When a cleaning robot is dead, one person pushes it away by this piece. Otherwise it lies folded on the robot's top.

Measured from the pivot axis and the centre plane:
- Pivots: 8 mm shoulder screws, 25 mm long, standing on steel faces at ±186.
- The top is flat, 17.5 below the axis. Its edge lies 224.5 out at the pivots and 332 ahead of them, with rounded corners.
- A raised crown leaves a strip 32 wide along that edge.
- A screen housing reaches back 1.5 over the front edge.
- It swings up and back by 120 degrees.
- Two bought hinge locks, 30 N m each, sit about the pivots. Each is held by a 3.5 mm screw, 50 ahead of the axis and 202.5 out, on a lug whose top is 1 above the axis. Its fixed part, 4 thick and 14 wide, hangs down from the axis at 200.5 to 204.5 out.
- Push: 200 N at the grip.
- Splashes, detergent, 4,000 a year.

A U-shaped bail fits the strip round the crown and gives a grip across the full width. I mould it in glass-filled nylon, as a channel open below: 31 mm wide along the arms, 34.5 mm high, with 3 mm walls, which thin to 2.3 mm in the rounded upper edge and to 1.9 mm in the upper half of the round ends. The end wall stops 7 mm below the axis, where it is still 1.2 mm thick; about 2 mm further down, it would run out to a sharp edge. The hollow hides the locks.

Each arm takes 100 N. At the lock's screw, 265 mm from the grip, that is 26.5 N m. Even if only the lowest 20 mm of the two walls carried it, the stress would be 66 MPa, which this nylon bears. The locks feel the push about the axis: a level push on the raised handle acts 273 mm above it, and loads each with 27.3 N m of its 30. Square to the arms, 315 mm from the axis, it would be 31.5 N m, which is too much for them, so the robot must be pushed level and not upward.

The front stands back by 3.5 mm, to swing clear of the screen housing. The arms end round about the pivots, to turn over the top. Where these ends pass over it, they reach 17.15 mm from the axis, which leaves 0.35 mm to the top, or 0.2 mm once the pivot holes' play of 0.15 mm is taken up. Ends 0.3 mm fuller would leave only 0.05 mm, less than that play, and could rub. The pivot holes are 8.3 mm, and 14 mm recesses outside take the screws' heads and a cap.

Two bosses hold the locks' screws. Slits behind the pivots pass the locks' fixed parts. The upper edge is rounded to 14 mm for the hand.

The model, in FreeCAD:

```python
"""Handle, drawn folded and in its place on the robot: z is up, the front points to -y, and the pivot axis lies at y = 28, z = 657."""

import math
import FreeCAD as App
import Part
from FreeCAD import Vector

SIDES = (1, -1)
WALL, COVE = 3, 1.5  # the wall, and the radius at the inner wall's root
PILOT = 2.7
BOSS = 7
BODY_Z0, BODY_Z1 = 222, 638
BODY_APEX, BODY_FLANK, BODY_REAR = -364, 256, 168
FRONT_LEAN, FLANK_LEAN, REAR_LEAN = 6.4, 4.4, 3.6
FRONT_SWEEP, FLANK_SWEEP = 10, 1.4
FRONT_R, CORNER_R0, CORNER_R1, REAR_R = 880, 90, 76, 120
DECK_Z = 639.5
HANDLE_TOP = 674
HANDLE_W = 31
HANDLE_PIVOT = (28, 657)
HANDLE_HOLE = 8.3
HANDLE_CAP = 14
HANDLE_BACK = 3.5  # its front stands back, to swing clear of the screen
LOCK_X = (200.5, 204.5)
LOCK_SCREW = (202.5, -22, 658)
EAR_X = 186


def tan(angle):
    return math.tan(math.radians(angle))


def side(shape):
    """The shape turned so that its x, y and z run along y, z and x."""
    turn = App.Placement(Vector(0, 0, 0), App.Rotation(Vector(1, 1, 1), 120))
    return shape.transformed(turn.toMatrix())


def span(x0, x1, y0, y1, r=0):
    return [(x0, y0, r), (x1, y0, r), (x1, y1, r), (x0, y1, r)]


def both(half):
    """A symmetric outline from the corners of its +x half."""
    return [*half, *((-c[0], *c[1:]) for c in reversed(half) if c[0])]


def outline(corners, z=0, grow=0):
    """A closed wire at height z through counterclockwise corners (x, y) or (x, y, radius), moved outward by grow."""
    points = [Vector(c[0], c[1], z) for c in corners]
    following = points[1:] + points[:1]
    ways = [(b - a).normalize() for a, b in zip(points, following)]
    bends = []
    for k, corner in enumerate(corners):
        a, b = ways[k - 1], ways[k]
        tip = points[k] + Vector(a.y + b.y, -a.x - b.x, 0) * (grow / (1 + a.dot(b)))
        if len(corner) > 2 and corner[2]:
            r = corner[2] + grow
            turn = a.getAngle(b)
            leg = r * math.tan(turn / 2)
            middle = tip + (b - a).normalize() * (r / math.cos(turn / 2) - r)
            bends.append((tip - a * leg, middle, tip + b * leg))
        else:
            bends.append((tip, None, tip))
    edges = []
    for (start, middle, end), (onward, _, _) in zip(bends, bends[1:] + bends[:1]):
        if middle is not None:
            edges.append(Part.Arc(start, middle, end).toShape())
        edges.append(Part.LineSegment(end, onward).toShape())
    return Part.Wire(edges)


def stack(corners, levels):
    """A ruled loft of one outline through levels (height, grow)."""
    return Part.makeLoft([outline(corners, z, grow) for z, grow in levels], True, True)


def slab(corners, z0, z1, draft=0, grow=0):
    """An extrusion from z0 to z1 that narrows by its draft."""
    if draft:
        return stack(corners, [(z0, grow), (z1, grow - abs(z1 - z0) * tan(draft))])
    return Part.Face(outline(corners, z0, grow)).extrude(Vector(0, 0, z1 - z0))


def rod(d, z0, z1, x, y, draft):
    """A round boss or hole, d across at z0, that narrows toward z1 by its draft."""
    return Part.makeCone(d / 2, d / 2 - (z1 - z0) * tan(draft), z1 - z0, Vector(x, y, z0))


def crowned(solid, radius):
    """The solid with its top edge rounded."""
    top = max(solid.Faces, key=lambda f: f.CenterOfMass.z)
    return solid.makeFillet(radius, top.Edges)


def blended(wall, feature, z, radius=COVE):
    """A wall and a feature that is sunk into it at height z, as one solid with a rounded root."""
    whole = wall.fuse(feature).removeSplitter()
    root = [e for e in whole.Edges if abs(e.CenterOfMass.z - z) < 0.01 and e.distToShape(feature)[0] < 0.01]
    return whole.makeFillet(radius, root)


def body_plan(z):
    rise = z - BODY_Z0
    apex, half, rear = BODY_APEX + rise * tan(FRONT_LEAN), BODY_FLANK - rise * tan(FLANK_LEAN), BODY_REAR - rise * tan(REAR_LEAN)
    x = (half + apex * tan(FLANK_SWEEP)) / (1 - tan(FRONT_SWEEP) * tan(FLANK_SWEEP))
    corner = CORNER_R0 + (CORNER_R1 - CORNER_R0) * rise / (BODY_Z1 - BODY_Z0)
    return both([(0, apex, FRONT_R - rise * tan(FRONT_LEAN)), (x, apex + x * tan(FRONT_SWEEP), corner), (half + rear * tan(FLANK_SWEEP), rear, REAR_R)])


TOP_PLAN = body_plan(DECK_Z)


def top_half(y):
    """Half the top's width at y."""
    return BODY_FLANK - (DECK_Z - BODY_Z0) * tan(FLANK_LEAN) + y * tan(FLANK_SWEEP)


def top_plan(end, r=0, back=0):
    """The top's outline ahead of y = end, its front set back."""
    return both([*((x, y + back, radius) for x, y, radius in TOP_PLAN[:2]), (top_half(end), end, r)])


def handle_blank():
    y, z = HANDLE_PIVOT
    end, radius = y + 40, z - DECK_Z - 0.5  # the round ends clear the top by more than the pivots' play
    handle = crowned(slab(top_plan(end + 30, back=HANDLE_BACK), DECK_Z, HANDLE_TOP, draft=3), 14)
    handle = handle.cut(stack(top_plan(end + 90), [(DECK_Z - 1, 1.8 - HANDLE_W), (DECK_Z + 0.8, -HANDLE_W), (HANDLE_TOP - 3, 0.8 - HANDLE_W), (HANDLE_TOP + 1, 4.8 - HANDLE_W)]))
    handle = handle.common(side(slab([(-400, DECK_Z - 5), (y - 12, DECK_Z - 5), (y - 12, z - radius), (y + radius, z - radius, radius - 0.3), (y + radius, HANDLE_TOP + 0.3, radius), (-400, HANDLE_TOP + 0.3)], -300, 300)))
    channel = crowned(slab(top_plan(end + 30, back=HANDLE_BACK), DECK_Z - 1, HANDLE_TOP - WALL, draft=3, grow=-WALL), 9)
    # the step ends the end wall before it runs out to a sharp edge
    channel = channel.common(side(slab([(-400, DECK_Z - 5), (y + radius + 1, DECK_Z - 5), (y + radius + 1, z - 7), (y + radius - WALL + 0.4, z - 7), (y + radius - WALL, z + radius - 2, 13), (-400, z + radius - 2)], -300, 300)))
    inner_wall = slab(top_plan(end + 90), DECK_Z - 2, HANDLE_TOP - 2, draft=-1.5, grow=WALL - HANDLE_W)
    handle = handle.cut(channel.cut(blended(slab(top_plan(end + 90), HANDLE_TOP - WALL, HANDLE_TOP), inner_wall, HANDLE_TOP - WALL)))
    # slits that pass the locks' tangs, and bosses for the locks' screws
    for s in SIDES:
        x = s * LOCK_SCREW[0]
        handle = handle.cut(slab(span(*sorted(s * lock for lock in LOCK_X), y + 7, end), DECK_Z - 1, HANDLE_TOP + 1, draft=0.7, grow=0.9))
        handle = handle.fuse(rod(BOSS, LOCK_SCREW[2], HANDLE_TOP - 2, x, LOCK_SCREW[1], -1)).removeSplitter()
        handle = handle.cut(rod(PILOT + 0.1, LOCK_SCREW[2], HANDLE_TOP - WALL, x, LOCK_SCREW[1], 0.5))
    return handle


handle = handle_blank()
handle = handle.cut(Part.makeCylinder(HANDLE_HOLE / 2, 600, Vector(-300, *HANDLE_PIVOT), Vector(1, 0, 0)))
for s in SIDES:
    handle = handle.cut(Part.makeCylinder(HANDLE_CAP / 2, 300 - (EAR_X + 22), Vector(s * (EAR_X + 22), *HANDLE_PIVOT), Vector(s, 0, 0)))

result = handle.removeSplitter()
Part.show(result)
```
